Design the small circuit board that carries a 3 x 3 mm accelerometer on a finger and feels its taps. Dimensions are from the middle of its mount, with the rear towards the wrist. The board rests on two flat lands, 3.6 to 6.7 mm to each side of the centre line, with an open channel between them. Two keys, 1.2 mm wide and 0.8 mm high, stand 4.4 mm to each side and reach from 5.25 to 3.25 mm behind the middle; seen from above, their front corners are rounded to R0.5. A flat four-core ribbon, 4 mm wide with cores at 1.0 mm, arrives from the rear along the top; its stripped ends are 0.4 mm thick. The ribbon flexes at every stroke, and a snag may pull it with several newtons, which must not reach the solder. The mount is 10.5 mm long. Sweat is present; 80 boards a year, spares included.

The board must sit in one place, keep room for the chip and take the ribbon's pull away from its joints. It is etched FR4, 14.5 x 9.5 x 1.0 mm with R1 corners, which spans both lands and stays inside the mount's length.

Two notches in the rear edge, 1.5 mm wide and 1.65 mm deep, take the keys with 0.15 mm of play. At 1.0 mm thick, the board stands 0.2 mm above them.

The four wire holes are 0.6 mm, in a row 1.3 mm behind the middle. They are spread to 1.27 mm, since the ribbon's own 1.0 mm would leave only 0.4 mm between holes. That row leaves more than 5 mm of board in front for the chip. Two 0.8 mm holes, 2.2 mm further back and just outside the ribbon's edges, let a cord tie it down by its insulation, so a pull goes into the board before it reaches the solder.

CAD program (FreeCAD, mm):

```python
"""Finger board."""

import FreeCAD as App
import Part
from FreeCAD import Vector

SADDLE_L = 10.5
KEY_L = 2
KEY_W = 1.2
KEY_Y = 4.4
KEY_PLAY = 0.15
FINGER_BOARD_L, FINGER_BOARD_W, FINGER_BOARD_T, FINGER_BOARD_R = 9.5, 14.5, 1.0, 1
CORE_HOLE_D, CORE_HOLE_X, CORE_HOLE_PITCH, CORES, CORE_D = 0.6, -1.3, 1.27, 4, 1.0
CORE_HOLES = [(CORE_HOLE_X, (k - (CORES - 1) / 2) * CORE_HOLE_PITCH) for k in range(CORES)]
LACING_X = -3.5
LACING_HOLE_D = 0.8
LACING_HOLES = [(LACING_X, side * (CORES * CORE_D + LACING_HOLE_D) / 2) for side in (-1, 1)]
NOTCH_X, NOTCH_W = KEY_L + KEY_PLAY - SADDLE_L / 2, KEY_W + 2 * KEY_PLAY  # for the keys, from the rear edge


def notch(y):
    r = NOTCH_W / 2
    rear = NOTCH_X - 2 * KEY_L
    a, b = Vector(NOTCH_X - r, y - r, 0), Vector(NOTCH_X - r, y + r, 0)
    c, d = Vector(rear, y + r, 0), Vector(rear, y - r, 0)
    wire = Part.Wire([
        Part.Arc(a, Vector(NOTCH_X, y, 0), b).toShape(),
        Part.LineSegment(b, c).toShape(),
        Part.LineSegment(c, d).toShape(),
        Part.LineSegment(d, a).toShape(),
    ])
    return Part.Face(wire).extrude(Vector(0, 0, FINGER_BOARD_T))


board = Part.makeBox(FINGER_BOARD_L, FINGER_BOARD_W, FINGER_BOARD_T,
                     Vector(-FINGER_BOARD_L / 2, -FINGER_BOARD_W / 2, 0))
corners = [e for e in board.Edges if e.BoundBox.ZLength > FINGER_BOARD_T / 2]
board = board.makeFillet(FINGER_BOARD_R, corners)

cuts = [Part.makeCylinder(CORE_HOLE_D / 2, FINGER_BOARD_T, Vector(x, y, 0)) for x, y in CORE_HOLES]
cuts += [Part.makeCylinder(LACING_HOLE_D / 2, FINGER_BOARD_T, Vector(x, y, 0)) for x, y in LACING_HOLES]
cuts += [notch(side * KEY_Y) for side in (-1, 1)]

result = board.cut(cuts)
Part.show(result)
```
